This door closes the cell bay in the back of a toy's head. It must open only with a tool, and carry on the shell's curved surface, whose ABS skin is 1.5 mm thick.

Datum: x = 0 midway between the cells, y = 0 on their axes with rearward positive, z = 0 at the opening's lower edge.

- Opening: 25 mm wide, 49.1 mm high; from y = 4.1 the top edge slopes up 40° to the rear. A 7 mm high bay on the left runs out to x = -20.7; its top edge slopes up likewise from y = 11.7.
- Cells: two upright, at x = ±6.3, up to 10.5 mm across.
- Box wall at x = 11.8: two windows 5.6 mm high, centred at z = 16 and 37.5, with rear edges at y = 5.6.
- Box face at y = 10.3 round an M2 nut at x = -17.2, z = 27. Its screw has a 3.8 mm head and a 4 mm retaining washer on its waist, in front of the door, where the box's face has a recess for it, 4.2 mm wide and 0.5 mm deep.

In a drop, the cells hit the door with about 45 N. 300,000 a year.

One screw is enough if the other side hooks in. The cover is moulded in ABS to match the shell, with side slides for the hooks.

Two catches, each 5 mm wide, reach about 0.7 mm into the box's windows. The cover then swings shut, and its left edge leans by 4° to pass the opening. Elsewhere the gap is 0.2 mm. Above the screw's bay the shell's edge slopes up, and a straight edge on the cover would leave a gap that opens from about 0.7 mm inside to 2 mm outside. So the top edge of the cover's bay has the same 40° slope from y = 11.7.

The cells strike at x = 0, between the catches at 12 mm and the screw at 17 mm. The catches take 45 × 17 / 29 = 26 N. Over 2 × 5 × 0.7 = 7 mm² that is about 4 MPa of pressure. The arms that carry them are 1.1 mm thick and pulled 1 mm off their middle, which bends them with 13 × 1 / (5 × 1.1² / 6) = 13 MPa.

The weakest place is the neck of the screw's bay, about 7.9 mm high and 1.5 mm thick. The screw takes 45 × 12 / 29 = 19 N, 4.9 mm away: 19 × 4.9 / (7.9 × 1.5² / 6) = 31 MPa, below the 40 MPa or so at which ABS yields. With a straight top edge the neck would be only 6.6 mm high and bear 38 MPa, hardly below that.

Two ribs at the catches' heights end at y = 5.5, which is 0.25 mm behind the largest cell, so the cells cannot build up speed or leave their bays.

The screw's head sinks into a 4.2 mm well on a 1.2 mm seat. The hole is 2.2 mm, so the 4 mm washer cannot pass and the screw stays with the cover.

The part in build123d (millimetres):

```python
"""Battery cover. It is hooked in on the right, swung shut and screwed on the left, where its edge is drafted to pass.

The brief's datum lies at (0, -2.5, 41) in this program; the axes point the same way.
"""

import functools
import math
from bisect import bisect
from itertools import accumulate
from build123d import *

LOW = (Align.CENTER, Align.CENTER, Align.MIN)


def tan(degrees):
    return math.tan(math.radians(degrees))


def ring(points):
    return Wire([Edge.make_spline(points, periodic=True, parameters=list(range(len(points) + 1)))])


def prism(outline, low, high):
    """An upright prism over an outline of (x, y) corners."""
    return Solid.extrude(Face(Wire.make_polygon([(x, y, low) for x, y in outline])), (0, 0, high - low))


SKIN = 1.5
GAPE = 40  # the mouth's axis below the level; the shells part and the tongue slides along it
BACKWARD = Vector(0, math.cos(math.radians(GAPE)), math.sin(math.radians(GAPE)))
HOOD = (  # backbone (y, z), rim (x, y, z), wing (x, y, z), fold (x, y, z), gullet (x, y, z), breast (y, z)
    (-3, 5.8, 13.5, -7, 5.8, 12.5, -10, 5.8, 10, -10.5, 5.8, 5, -11, 5.8, -11, 5.8),
    (-1, 7.8, 16.2, -8.3, 7.8, 15, -12.3, 7.8, 12, -13.7, 7.8, 6, -14, 7.8, -14, 7.8),
    (1, 11, 17.8, -10.2, 11, 16.2, -14.5, 11, 12.5, -16.7, 11, 6, -17.5, 11, -17.5, 11),
    (2, 15.5, 18.6, -11.2, 15.5, 16.8, -15.8, 15.5, 12.5, -18.5, 15.5, 6, -20, 15.5, -20, 15.5),
    (2, 22, 19.6, -9.8, 22, 17.3, -15, 22, 12.5, -18.3, 22, 6, -20.5, 22, -21, 22),
    (2.5, 30.5, 21.5, -5.1, 30.5, 18, -10.5, 30.5, 13.5, -15.3, 30.5, 6, -19, 30.5, -19.5, 30.5),
    (4.8, 40, 24.8, 0.2, 40, 19.5, -4.5, 40, 14, -10.3, 40, 6, -14.5, 40, -15, 40),
    (9, 53, 30.8, 4.8, 53, 22, 0.5, 53, 14.5, -5.8, 53, 6, -10, 53, -10.5, 53),
    (11.6, 67, 36.8, 7.6, 66, 24, 2.7, 63, 15, -4.5, 61, 7, -11.5, 60, -12.5, 59.5),
    (11.2, 78, 39.4, 7.6, 76.5, 25, 1.5, 71, 15, -7.5, 67, 9, -15, 64, -16, 63),
    (7.2, 88.5, 38.4, 4, 85, 24, -2.5, 79, 14.8, -12.5, 71, 10, -18.5, 66.5, -19, 65.5),
    (-1.5, 95.3, 33.8, -3, 90, 21, -8.5, 83.5, 14.3, -17.5, 73.5, 11, -21.5, 68.5, -22, 67.5),
    (-13, 97.8, 25, -13.5, 91.6, 17, -16.5, 85.5, 14, -22.5, 75.5, 12, -25, 70.5, -25, 69.5),
    (-26, 96.8, 16.8, -26.5, 91.4, 13.8, -27, 86.5, 13.4, -29, 78, 11.8, -30, 73, -30, 72),
    (-38, 94.4, 13.2, -38, 90.4, 12, -38, 86.5, 12, -38, 79, 10.6, -38, 74, -38, 73),
    (-46, 92.3, 10.8, -46, 88.6, 10, -46, 85, 10, -46, 79, 8.8, -46, 74.5, -46, 73.5),
    (-53, 89.4, 8.6, -53, 86.4, 8.1, -53, 83.5, 8.1, -53, 79, 7.2, -53, 75.8, -53, 75.3),
    (-57.5, 87, 6.8, -57.5, 84.8, 6.4, -57.5, 82.6, 6.2, -57.5, 79.8, 5, -57.5, 77.8, -57.5, 77.3),
    (-59.8, 85, 4.6, -59.8, 83.5, 4.4, -59.8, 82.2, 4.1, -59.8, 80.8, 2.8, -59.8, 79.6, -59.8, 79.4),
    (-60.8, 83.1, 2, -60.8, 82.5, 1.9, -60.8, 82, 1.7, -60.8, 81.5, 1, -60.8, 81.2, -60.8, 81.1),
)
RIM = 3
SWELLS = (  # middle (x, y, z), spread (x, y, z), height
    (12, -41, 89, 4, 7, 1.8, 1.1),  # brow
    (12, -37, 85, 5, 5.5, 2.8, -0.4),  # eye socket
    (12, -37.3, 82, 4, 4, 1.1, 0.5),  # lower eyelid
    (13, -32.3, 85.7, 4, 1.3, 3, 0.55),  # fold behind the eye
    (12, -37, 79.3, 5, 8, 2.6, 1),  # cheek
    (14, -28.5, 79.5, 4, 2.6, 2, 0.7),  # jowl
    (14, -28.5, 85, 4, 1.8, 4, -0.4),  # temple
    (9, -50.5, 83.2, 4, 5.5, 1.2, -0.55),  # furrow to the nostril
    (8, -51, 79.8, 4, 5, 1.8, 0.6),  # upper lip
    (0, -58.5, 78.5, 1.8, 2.5, 1.8, -0.9),  # its notch
    (5.5, -57, 84.5, 2.5, 2.5, 2, 0.6),  # nostril
    (7.5, -55, 83, 3, 1.2, 1, -0.5),  # its pit
    (7, -40, 93, 4, 8, 4, 0.8),  # crown over the eye
    (0, -12, 97, 5, 22, 6, 0.3),  # crest
    (24, -2, 93, 9, 9, 6, 0.3),  # shoulder of the hood
)
CREASE, RIM_PLATE, LIP_PLATE, WRINKLE = 0.22, 5.5, 3.5, 3.5  # depth, and pitches on the hood's edge, the upper lip and the temple
RIB_FROM, RIB_TO, RIB_PITCH, RIB_GROWTH, RIB_RISE, RIB_HEIGHT = 16, 74, 3, 0.09, 0.45, 0.065  # height: a share of the pitch


def along(rows, places, at):
    """The sizes at a place on smooth curves through the rows."""
    k = min(max(bisect(places, at) - 1, 0), len(rows) - 2)
    step = places[k + 1] - places[k]
    t = (at - places[k]) / step

    def rates(i):
        a, b = max(i - 1, 0), min(i + 1, len(rows) - 1)
        before, after = places[i] - places[a], places[b] - places[i]
        if not before * after:
            return [(q - p) / (before + after) for p, q in zip(rows[a], rows[b])]
        return [((m - p) * after / before + (q - m) * before / after) / (before + after) for p, m, q in zip(rows[a], rows[i], rows[b])]

    return [(1 + 2 * t) * (1 - t) ** 2 * a + t * (1 - t) ** 2 * step * p + t * t * (3 - 2 * t) * b + t * t * (t - 1) * step * q for a, b, p, q in zip(rows[k], rows[k + 1], rates(k), rates(k + 1))]


def stations(rows, count, start=0.0, end=0.0):
    """Rows at even steps, from start after the first to end before the last."""
    places = [0, *accumulate(max(abs(q - p) for p, q in zip(a, b)) for a, b in zip(rows, rows[1:]))]
    return [along(rows, places, start + (places[-1] - start - end) * k / (count - 1)) for k in range(count)]


def flip(point):
    return Vector(-point.X, point.Y, point.Z)


def hood_cage(row):
    """The corners that one section of the hood is drawn into, from the breast round by both rims."""
    back, rim, wing, fold, gullet, breast = Vector(0, *row[:2]), Vector(row[2:5]), Vector(row[5:8]), Vector(row[8:11]), Vector(row[11:14]), Vector(0, *row[14:])
    arch, inward = back - Vector(0, rim.Y, rim.Z), Vector(-1, 0, 0)
    edge = arch.normalized() * min(RIM / 2, arch.length / 3)
    tuck = min(RIM, (rim.X - wing.X) / 2)
    half = [gullet, fold, wing, rim - edge * 1.4 + inward * tuck, rim - edge, rim + edge, rim + edge * 1.1 + arch * 0.12 + inward * min(RIM, rim.X / 6),
            rim + arch * 0.72 + edge * 0.15 + inward * rim.X * 0.38, rim + arch * 0.97 + inward * rim.X * 0.72]
    return [breast, *half, back, *map(flip, half[::-1])]


def drawn(cage, steps):
    """Points of the smooth closed curve inside a cage."""
    weights = [((1 - t) ** 3 / 6, (3 * t**3 - 6 * t * t + 4) / 6, (-3 * t**3 + 3 * t * t + 3 * t + 1) / 6, t**3 / 6) for t in (i / steps for i in range(steps))]
    return [sum((cage[(k + i - 1) % len(cage)] * w for i, w in enumerate(ws)), Vector()) for k in range(len(cage)) for ws in weights]


def normals(net):
    """The outward normals of a net of rings."""
    last = len(net) - 1
    return [[(row[(k + 1) % len(row)] - row[k - 1]).cross(net[min(i + 1, last)][k] - net[max(i - 1, 0)][k]).normalized() for k in range(len(row))] for i, row in enumerate(net)]


def skin(net):
    """A solid through a net of rings, whose first and last are laid flat."""
    def flat(points):
        middle = sum(points, Vector()) / len(points)
        way = sum(((a - middle).cross(b - middle) for a, b in zip(points, points[1:] + points[:1])), Vector()).normalized()
        return [p - way * (p - middle).dot(way) for p in points]
    return Solid.make_loft([ring(points) for points in (flat(net[0]), *net[1:-1], flat(net[-1]))])


def ramp(value, a, b):
    t = min(max((value - a) / (b - a), 0), 1)
    return t * t * (3 - 2 * t)


def relief(point, corner):
    """How far the face's swells and creases and the hood's ribs stand off the smooth skin; corner counts from the breast."""
    x, y, z = abs(point.X), point.Y, point.Z
    height = sum(h * math.exp(-(((x - a) / u) ** 2 + ((y - b) / v) ** 2 + ((z - c) / w) ** 2)) for a, b, c, u, v, w, h in SWELLS)
    for place, share in (((z - y) / RIM_PLATE, ramp(z, 72, 84) * ramp(y, -46, -40) * ramp(corner, 4, 5) * ramp(corner, 8, 7)),
                         ((y + 0.2 * z) / LIP_PLATE, ramp(z, 83, 81) * ramp(z, 75, 77) * ramp(y, -30, -33) * ramp(y, -55, -50)),
                         ((y - 0.7 * z) / WRINKLE, ramp(y, -17, -21) * ramp(y, -32, -29) * ramp(corner, 1.5, 2.2) * ramp(corner, 4, 3.3))):
        height -= CREASE * share * math.cos(math.pi * place) ** 4
    level = z - RIB_RISE * (x - 14)
    pitch = RIB_PITCH + RIB_GROWTH * max(level - RIB_FROM, 0)
    ribs = RIB_HEIGHT * pitch * math.cos(2 * math.pi * math.log(pitch / RIB_PITCH) / RIB_GROWTH)
    return height * ramp(y, HOOD[-1][0], HOOD[-3][0]) + ribs * ramp(level, RIB_FROM, RIB_FROM + 4) * ramp(level, RIB_TO, RIB_TO - 14) * ramp(corner, 1.2, 2) * ramp(corner, 3.9, 3.1)


def hood_net(wall=None):
    if wall is None:
        steps = 4
        rows = stations(HOOD, 300)
        net = [drawn(hood_cage(row), steps) for row in rows[:210:2] + rows[210:]]
        count = len(net[0])
        return [[p + n * relief(p, min(k, count - k) / steps) for k, (p, n) in enumerate(zip(*pair))] for pair in zip(net, normals(net))]
    cages = [hood_cage(row) for row in stations(HOOD, 48, 2.2 * wall, 3.4 * wall)]
    rooms = []
    for cage, ways in zip(cages, normals([drawn(cage, 1) for cage in cages])):
        sharp = wall * ramp((cage[5] - cage[3]).X, 1, 4)
        half = [p - n * wall - Vector(sharp * {4: 0.5, 5: 0.9, 6: 0.9, 7: 0.5}.get(k, 0), 0, 0) for k, (p, n) in enumerate(zip(cage[:11], ways))]
        rooms.append(drawn([*half, *map(flip, half[-2:0:-1])], 1))
    return rooms


@functools.cache
def hood(wall=None):
    """Hood and skull as one body: sculpted, or smooth and smaller by a wall."""
    return skin(hood_net(wall))


CLEAR = 2.2
HEAD_ROOM = 4.2
PLATE = 1.2  # walls of the hidden mouldings
WELL = 6.4
CELL_X, CELL_Y = 6.3, -2.5
BAY_R = 5.4
BAY_DRAFT = 0.7
HATCH_W, HATCH_LOW, HATCH_HIGH, HATCH_RISE, HATCH_GAP = 25, 41, 90.1, 1.6, 0.2
HATCH_SCREW, HATCH_SEAT, MIDDLE = -17.2, 9, 68  # x, y, z
CATCHES, CATCH_Y, CATCH_W, CATCH_GRIP = (57, 78.5), 3, 5, 0.7


def upright(y):
    """A plane that looks forward; its x and y are the program's x and z."""
    return Plane.XZ.offset(-y)


def hatch(grow=0.0):
    with BuildSketch(mode=Mode.PRIVATE) as outline:
        with Locations((0, (HATCH_LOW + HATCH_HIGH) / 2)):
            RectangleRounded(HATCH_W + 2 * grow, HATCH_HIGH - HATCH_LOW + 2 * grow, 1 + grow)
        with Locations((HATCH_SCREW + 5, MIDDLE)):
            SlotCenterToCenter(10, WELL + 0.6 + 2 * grow)
    return outline.sketch


def hatch_way(grow=0.0):
    """Its top edge and that of the screw's bay rise along the shell's draw."""
    with BuildPart(mode=Mode.PRIVATE) as way:
        extrude(upright(0.5) * hatch(grow), -14)
        with BuildSketch(upright(HATCH_RISE)):
            with Locations((0, HATCH_HIGH - 3)):
                RectangleRounded(HATCH_W + 2 * grow, 6 + 2 * grow, 1 + grow)
        extrude(amount=8, dir=BACKWARD)
        with BuildSketch(upright(9.2)):  # the screw's bay
            with Locations((HATCH_SCREW + 5, MIDDLE)):
                SlotCenterToCenter(10, WELL + 0.6 + 2 * grow)
        extrude(amount=5, dir=BACKWARD)
    return way.part


def hatch_screw(y):
    """On the axis of the cover's screw; z looks backward."""
    return Location((HATCH_SCREW, y, MIDDLE), (-90, 0, 0))


def cover_catch(z):
    wall = CELL_X + BAY_R - 0.05
    outline = [(wall - 1.3, 10), (wall - 1.1, CATCH_Y - 1.3), (wall - 0.1, CATCH_Y - 1.3), (wall + CATCH_GRIP + 0.1, CATCH_Y - 0.3), (wall + CATCH_GRIP + 0.1, CATCH_Y), (wall, CATCH_Y), (wall, 10)]
    with BuildPart(mode=Mode.PRIVATE) as catch:
        add(prism(outline, z - CATCH_W, z + CATCH_W))
        with BuildSketch(upright(10)):
            with Locations((wall, z)):
                Rectangle(6, CATCH_W)
        extrude(amount=10, taper=BAY_DRAFT, mode=Mode.INTERSECT)
    return catch.part & hood(SKIN / 2)


def cover_rib(z):
    """It keeps both cells in their bays."""
    with BuildPart(mode=Mode.PRIVATE) as rib:
        with BuildSketch(upright(11)):
            with Locations((0, z)):
                Rectangle(2 * CELL_X + 3, PLATE + 0.1)
        extrude(amount=11 - CELL_Y - BAY_R - 0.1, taper=BAY_DRAFT)
    return rib.part & hood(SKIN / 2)


edge = HATCH_GAP - HATCH_W / 2
with BuildPart() as cover:
    add(hatch_way(-HATCH_GAP))
    add(prism([(edge - 1, 0), (edge + HATCH_SEAT * tan(4), 0), (edge - 0.05, HATCH_SEAT), (edge - 1, HATCH_SEAT)], HATCH_LOW, HATCH_HIGH + 5), mode=Mode.SUBTRACT)
    add(hood(), mode=Mode.INTERSECT)
    add(hood(SKIN), mode=Mode.SUBTRACT)
    add([part(z) for z in CATCHES for part in (cover_catch, cover_rib)])
    with Locations(hatch_screw(HATCH_SEAT)):
        with Locations((0, 0, -PLATE)):
            Cylinder(WELL / 2 - 0.1, PLATE + 1.2, align=LOW)
        Cylinder(HEAD_ROOM / 2, 5, align=LOW, mode=Mode.SUBTRACT)
        Cylinder(CLEAR / 2, 4, mode=Mode.SUBTRACT)

result = cover.part
```
